A flashing lamp is screwed to an upright painted steel wall on an indoor cart. This piece seals the joint against dust and evens out the paint.

- The lamp's foot is 66 x 60 mm with 6 mm corners.
- Two bosses, 8 mm in diameter and 40 mm apart on the long middle line, stand 2.6 mm out of the foot and bear on the wall. They take the M4 screws' force.
- In the centre, a lead passes through a grommet whose rim is 14.4 mm across.
- The seal must stay pressed without holding the bosses off the wall.
- 200 a year.

The bosses fix the gap at 2.6 mm, which settles the thickness. Solid rubber sheet of 3 mm would be squeezed by 0.4 mm, or 13%: enough to seal, but too much for the screws. It can only bulge at its edges, and has 3560 mm² of face to 1055 mm² of edge, a shape factor of 3.4. At 60 Shore A that makes it act like 60 MPa, so 13% takes 8 MPa, or near 30 kN. Two M4 screws pull about 8 kN at best, and the bosses would stay off the wall.

So the gasket is soft closed-cell EPDM sponge, 4 mm thick. Sponge sheet can vary by half a millimetre, and 3 mm sheet could come out thinner than the gap. The 4 mm sheet is squeezed by 1.4 mm, or 35%, at about 0.1 MPa: some 360 N, which the screws manage easily. Should half of the squeeze set for good, 0.7 mm is left to seal.

EPDM resists ageing and ozone well; as sponge it takes some set under long pressure, which the deeper squeeze allows for. The piece is flat, so it is simply cut from sheet, with no mould. Its outline follows the foot, 66 x 60 mm with 6 mm corners, so no edge shows.

The two boss holes are 8.5 mm, a quarter of a millimetre clear all round, and also locate the gasket while the lamp is fitted. The centre hole is 18 mm and leaves the grommet's rim free, which would otherwise lift the rubber.

The part in CadQuery (millimetres):

```python
"""Lamp gasket."""

import cadquery as cq

LAMP_SCREWS = 40
LAMP_FOOT = (66, 60, 3)
GASKET_T = 4  # soft closed-cell EPDM sponge, drawn free; the lamp's bosses let it be squeezed to 2.6
SIDES = (-1, 1)
LEAD_HOLE = 12
LAMP_BOSS_D = 8
size = (*LAMP_FOOT[:2], GASKET_T)
holes = [(0, 0, LEAD_HOLE + 6), *[(s * LAMP_SCREWS / 2, 0, LAMP_BOSS_D + 0.5) for s in SIDES]]
radius = 6

result = cq.Workplane("XY").box(*size, centered=(True, True, False)).edges("|Z").fillet(radius)
for x, y, d in holes:
    result = result.cut(cq.Workplane("XY").center(x, y).circle(d / 2).extrude(size[2]))
```
